Four terminals, live at 400 V, sit recessed in the upper end of a switch's pole block. This front closes them off to fingers and still lets a bolt be worked. In mm from the block's left edge (x), down from its top (h) and forward from the mounting plate (D):

- Bolts: x 22.5, 67.5, 112.5 and 157.5, h 15. Their caps, 22.4 across, come out forward; cables leave upward.
- Pole cases: a slot, at its narrowest D 66.9 to 70.1, ends at h 36.1; between h 32.9 and there it widens forward to D 73.1. It is open to the right until a steel bracket plate is fitted at x 192.5; the end housing then comes to x 180.1, and the drive's housing to x -0.5.
- Barrier grooves at x 45, 90 and 135: 3 wide, in the cases 4.4 from D 49 forward, with a 5.4 bead at h 5.
- Shroud pins: 3 mm, x 4.7 and 175.3, h 17.5.

-25 to 70 °C; 3,000 a year.

No screw is needed here, because the cases' slot can hold the strip and the two housings shut its ends. A 3 x 3 mm toe along the lower edge hooks into the wider part of the slot. The strip then can't be lifted or pulled forward; it only slides in from the right, before the bracket plate is fitted, which leaves just 12.5 mm beside the block.

I injection-mould it in PC-ABS V0, flame-retardant because it stands in front of live terminals. It is one 3 mm plate, 179.8 mm long, across all four poles.

Each bolt gets a mouth 26 mm wide and 27 mm deep, open at the top. That leaves a 22.4 mm cap 1.8 mm at each side and 0.8 mm below. A 9 mm band runs unbroken under the mouths and ties the tongues between them together.

The barrier grooves continue through the three inner tongues, and two holes at the ends take the shroud's pins. At 3 mm they would leave these 3 mm pins no play. The left hole is therefore 3.2 mm and the right one a slot 3.2 mm high and 4.2 mm long, because the pins stand 170.6 mm apart: the slot gives 0.6 mm to each side for the tolerances of both mouldings. The mouths' front edges are rounded by 0.5 mm.

The strip alone doesn't close the terminals off to fingers. A 12 mm finger passes a 26 mm mouth and reaches live metal above the cap, and the top is open for the cables. The bolts need the mouths, so I ask the shroud's designer to cover the front from x 9.5 to 170.5 and down to h 27, and to close the top round the cables' insulation, with no gap through which such a finger reaches live metal. The shroud must be on before the terminals are made live, and may come off only when they are dead.

The part in build123d (millimetres):

```python
"""Terminal strip. The front of the four upper terminals; its toe slides into the pole cases.

It is drawn in its place in the switch: the block's left edge is at x = 187.5 and its top at z = 308, with z up. y = -D.
"""

from build123d import *

DRAFT = 0.6  # degrees, on the toe only
EDGE_R = 0.5
PITCH, POLES_X = 45, (187.5, 367.5)
POLE_X = [POLES_X[0] + PITCH * (k + 0.5) for k in range(4)]
JOINT_X = [x + PITCH / 2 for x in POLE_X[:3]]
POLE_Z, STEP_Z = (38, 308), 280
STEP_D = 67
FACE_T = 3
MOUTH_W, MOUTH_DEEP, EDGE_GAP = 26, 27, 2
GROOVE_W, GROOVE_BEAD, GROOVE_DEEP = 3, 5.4, 5
SHROUD_X, SHROUD_DOWN, SHROUD_DIA, SHROUD_SLOT = (192.2, 362.8), 17.5, 3.2, 4.2  # for pins of 3: a hole on the left, a slot of that length on the right
FRONT = Plane.XZ
ADD, CUT = Mode.ADD, Mode.SUBTRACT


def span(middle, width):
    return middle - width / 2, middle + width / 2


def inset(ends, by):
    return ends[0] + by, ends[1] - by


def rect(u, v, r=0):
    """A rectangle between the ends u and v, with corners of radius r."""
    with BuildSketch() as sketch:
        with Locations((sum(u) / 2, sum(v) / 2)):
            Rectangle(abs(u[1] - u[0]), abs(v[1] - v[0]))
        if r:
            fillet(sketch.vertices(), r)
    return sketch.sketch


def discs(dia, *centres):
    with BuildSketch() as sketch:
        with Locations(*(centres or [(0, 0)])):
            Circle(dia / 2)
    return sketch.sketch


def slot(a, b, width):
    with BuildSketch() as sketch:
        SlotCenterPoint(((a[0] + b[0]) / 2, (a[1] + b[1]) / 2), b, width)
    return sketch.sketch


def prism(plane, sketch, start, end, mode, draft):
    """Extrudes a sketch, or a list of them, between two offsets of the plane. With draft it narrows toward the end."""
    first, way, solids = plane.offset(start), plane.z_dir * (end - start), []
    for face in (f for one in (sketch if isinstance(sketch, list) else [sketch]) for f in one.faces()):
        solid = Solid.extrude(first * face, way)
        sides = [f for f in solid.faces() if abs(f.normal_at().dot(plane.z_dir)) < 0.5]
        solids.append(solid.draft(sides, Plane(first.origin, z_dir=way), draft) if draft else solid)
    add(solids, mode=mode)


def along_d(sketch, start, end, mode=ADD, draft=0):
    prism(FRONT, sketch, start, end, mode, draft)


def terminal_edge(edge, way):
    """What is cut from a cover's edge at a row of terminals: mouths, barrier grooves and holes for a shroud."""
    def down(by):
        return edge - way * by

    return [*[slot((x, down(MOUTH_DEEP - MOUTH_W / 2)), (x, down(-5)), MOUTH_W) for x in POLE_X],
            *[discs(GROOVE_BEAD, (x, down(GROOVE_DEEP))) + rect(span(x, GROOVE_W), (down(GROOVE_DEEP), down(-1))) for x in JOINT_X],
            discs(SHROUD_DIA, (SHROUD_X[0], down(SHROUD_DOWN))),
            slot(*[(x, down(SHROUD_DOWN)) for x in span(SHROUD_X[1], SHROUD_SLOT - SHROUD_DIA)], SHROUD_DIA)]


def mouth_edges(cover):
    return [edge for edge in cover.edges().group_by(Axis.Y)[0] if any(abs(edge.center().X - x) < MOUTH_W / 2 + 0.1 for x in POLE_X)]


foot_z, length = STEP_Z - 8, inset(POLES_X, 0.1)
with BuildPart() as strip:
    along_d(rect(inset(POLES_X, EDGE_GAP), (foot_z, POLE_Z[1])) + rect(length, (foot_z, POLE_Z[1] - 4)), STEP_D, STEP_D + FACE_T)
    along_d(terminal_edge(POLE_Z[1], 1), STEP_D, STEP_D + FACE_T, CUT)
    fillet(mouth_edges(strip), EDGE_R)
    along_d(rect(length, (foot_z, foot_z + 3)), STEP_D + FACE_T, STEP_D + 2 * FACE_T, draft=DRAFT)

result = strip.part
```
